This part closes the top of a sea-water ball valve, holds the upper seat and takes the hose tail. Heights are from the shoulder that seats on the body, up positive.

The body has an M36×1 thread, 10 mm deep, and is 40 mm across. Anaerobic sealant on this thread seals the cap to the body and locks it. The ball is 33 mm in diameter, centred at −19.5. The seat is a 28.05 mm ring, pressed in from below, with its back at −5 and 3 mm tall; it bears on a land from 12.5 to 13.6 mm radius. The passage is 19 mm.

The hose tail is 3/4-14 NPT male. It is wrench-tight 14.05 mm in, and one a turn small goes to 15.9 mm.

Service pressure is 27.6 bar, test 41.4 bar. A fall against the hose puts 2,220 N sideways on the outlet face. The cap must be tightened with a spanner and end no higher than +23. We need 4,000 a year.

The hose tail sets the depth. The outlet has 14.3 mm of full thread, then a 26 mm relief down to 16.3 mm, so even a tail one turn small neither jams nor bottoms. With the outlet face at +12.7, the relief ends at −3.6, leaving a 1.4 mm web above the seat pocket. The seat's land bears mostly outside the relief's 13 mm radius, over solid wall.

The cap is phosphor bronze, sand cast round a core and turned from both ends. Shoulder, M36×1 thread and seat pocket can be cut in one chucking, which keeps the seat square to the ball. A 2 mm relief behind the thread lets the shoulder close on the body.

The hexagon is 33 mm across flats, which leaves about 3.3 mm outside the pipe thread. Below it a 39.5 mm collar covers the body's rim. The side load puts 2,220 N × 12.7 mm = 28 N m on the joint.

The model, in CadQuery:

```python
"""End cap."""

from math import cos, radians, tan
import cadquery as cq

PIPE_D = 26.67
OUTLET_D = 25.57
STOCK, DRAFT = 1.5, 1.5  # machining stock; degrees of draft
CAST_EDGE = 1
SLOPE = tan(radians(DRAFT))
BREAK = 0.4  # chamfer on machined edges
PORT_D = 19
BALL_Z = 52
SEAT_D = 28
SEAT_BACK = 14.5
POCKET_RIM = 12
BODY_H = 71.5
CAP_THREAD_D = 36
CAP_H = 12.7
CAP_AF = 33
COLLAR_D = 39.5
COLLAR_H = 3
COLLAR_TOP = 4
COLLAR_SLANT = 4
SPIGOT, RELIEF_W, RELIEF_D = 8.5, 2, 34.5
OUTLET_DEPTH, OUTLET_RELIEF_D = 16.3, 26
OUTLET_THREAD = OUTLET_DEPTH - RELIEF_W


def turned(profile):
    """The solid of revolution of a closed (radius, height) outline about the Z axis."""
    return cq.Workplane("XZ").polyline(profile).close().revolve(360, (0, 0, 0), (0, 1, 0))


def corner_line(af):
    """(radius, drop) at both ends of the 30 degree chamfer on a hexagon's corners."""
    r, reach = af / 2 - 0.2, af / 8
    return [(r, 0), (r + reach, reach * tan(radians(30)))]


def corner_chamfer(af, z):
    """The ring that this chamfer takes off a hexagon that ends at z."""
    (r, _), (outer, drop) = corner_line(af)
    return turned([(r, z), (outer, z), (outer, z - drop)])


def pipe_port(major, length, run_out, depth):
    """(radius, depth) outline of a 3/4 inch pipe thread: countersink, thread, run-out and the step to the port."""
    mouth, r = PIPE_D / 2 + BREAK, major / 2
    return [(mouth, 0), (r, mouth - r), (r, length), (run_out / 2, length), (run_out / 2, depth), (PORT_D / 2, depth)]


def rounded_hexagon(z, edge):
    """The cap's hexagon at z, grown from a common core by its corner radius."""
    core_d = (CAP_AF - CAST_EDGE) / cos(radians(30))
    return cq.Workplane("XY", origin=(0, 0, z)).polygon(6, core_d).offset2D(edge).val()


def cap_casting():
    """The cap as the pattern shows it: solid, parted at the shoulder, with stock on both ends."""
    r, end = COLLAR_D / 2, -SPIGOT - STOCK
    profile = (
        cq.Sketch()
        .polygon([(0, end), (r + end * SLOPE, end), (r, 0), (r - COLLAR_H * SLOPE, COLLAR_H),
                  (r - COLLAR_SLANT, COLLAR_TOP), (0, COLLAR_TOP), (0, end)])
        .vertices(">>Y[-2]")
        .fillet(CAST_EDGE)
        .reset()
    )
    collar = cq.Workplane("XZ").placeSketch(profile).revolve(360, (0, 0, 0), (0, 1, 0))

    top, bottom = CAP_H + STOCK, 1
    spread = (top - bottom) * tan(radians(1))
    hexagon = cq.Solid.makeLoft(
        [rounded_hexagon(top, CAST_EDGE / 2), rounded_hexagon(bottom, CAST_EDGE / 2 + spread)], True
    )

    # The edges where the hexagon meets the collar's slanted top
    shoulder = cq.selectors.BoxSelector((-r, -r, COLLAR_H), (r, r, COLLAR_TOP), boundingbox=True)
    return (
        collar.union(cq.Workplane(obj=hexagon))
        .edges(shoulder)
        .filter(lambda e: e.geomType() != "CIRCLE")
        .fillet(CAST_EDGE)
    )


floor, rim = BALL_Z + SEAT_BACK - BODY_H, BALL_Z + POCKET_RIM - BODY_H
r, relief, pocket = CAP_THREAD_D / 2, RELIEF_D / 2, SEAT_D / 2

cap = cap_casting().intersect(cq.Workplane("XY").circle(COLLAR_D).extrude(CAP_H))
cap = cap.cut(corner_chamfer(CAP_AF, CAP_H))

# Threaded spigot with its relief
cap = cap.union(turned([(0, 0), (relief, 0), (relief, -RELIEF_W), (r, -RELIEF_W), (r, r - relief - SPIGOT),
                        (relief, -SPIGOT), (0, -SPIGOT)]))

# Outlet, port and seat pocket
outlet = pipe_port(OUTLET_D, OUTLET_THREAD, OUTLET_RELIEF_D, OUTLET_DEPTH)
cap = cap.cut(turned([(0, CAP_H), *[(x, CAP_H - depth) for x, depth in outlet], (PORT_D / 2, floor), (pocket, floor),
                      (pocket, rim), (pocket + rim + SPIGOT, -SPIGOT), (0, -SPIGOT)]))

result = cap
```
